- Clamps two rubber grommets round a motor's cables, and takes the pull when someone tugs on a cable.
- Datum: shaft axis, y up; the plate lies square to the shaft.
- Grommets: collars 13 across at x = ±10.5, y = 46.5. They stand 1.2 above the plate's stop and must be squeezed down to it.
- Stop: a post 6 across with an M3 thread, at (0, 44).
- Cables: 7.5 and 6 across. Each has a crimped ferrule behind the plate, with a flange 11 across, that must not pull through.
- A fixed column, 8.4 across, stands at (0, 53).
- The room is 40 wide, from y = 36 up to an arc of radius 55 about the shaft axis.
- It must come off when a cable is changed.
- 5,000 a year, one in each motor.

One screw is quick to undo, but the plate could then turn under it. The column beside it prevents that: a round bite of radius 4.7 in the upper edge sits round the column with about 0.5 mm of room.

The outline is a slot shape, 34 × 13, which covers both grommet collars fully. Both cable holes are 8.2. The thicker cable passes with 0.35 mm all round, and the 11 mm flanges keep 1.4 mm of bearing. The screw hole has 2.3 mm of steel below it and 2.6 mm above, up to the bite.

The plate is 2 mm galvanised steel, flat and laser-cut. It is tumbled afterwards, so that no edge cuts a cable sheath.

CAD program (CadQuery, mm):

```python
"""Gland plate."""

import cadquery as cq

THREAD = {3: (5.5, 3, 2.5, 0.5, 3.4), 4: (7, 4, 3, 0.7, 4.5)}
GLAND_SPAN = 21
GLAND_HEIGHT = 46.5
COLUMN_D = 7.4
COVER_SCREW_TOP = 53
GLAND_SCREW_HEIGHT = 44
GLAND_COLLAR_D = 13
GLAND_PLATE, GLAND_PLATE_HOLE = 2, 8.2
GLANDS = [(GLAND_SPAN / 2, GLAND_HEIGHT), (-GLAND_SPAN / 2, GLAND_HEIGHT)]  # power, feedback
GLAND_SCREW = (0, GLAND_SCREW_HEIGHT)

plate = (
    cq.Workplane("XY")
    .pushPoints([(0, GLAND_HEIGHT)])
    .slot2D(GLAND_SPAN + GLAND_COLLAR_D, GLAND_COLLAR_D)
    .extrude(GLAND_PLATE)
    .faces(">Z")
    .workplane(origin=(0, 0, 0))
    .pushPoints([(0, COVER_SCREW_TOP)])
    .hole(COLUMN_D + 2)  # the cover screw's column keeps it from turning
    .pushPoints(GLANDS)
    .hole(GLAND_PLATE_HOLE)
    .pushPoints([GLAND_SCREW])
    .hole(THREAD[3][4])
)

result = plate
```
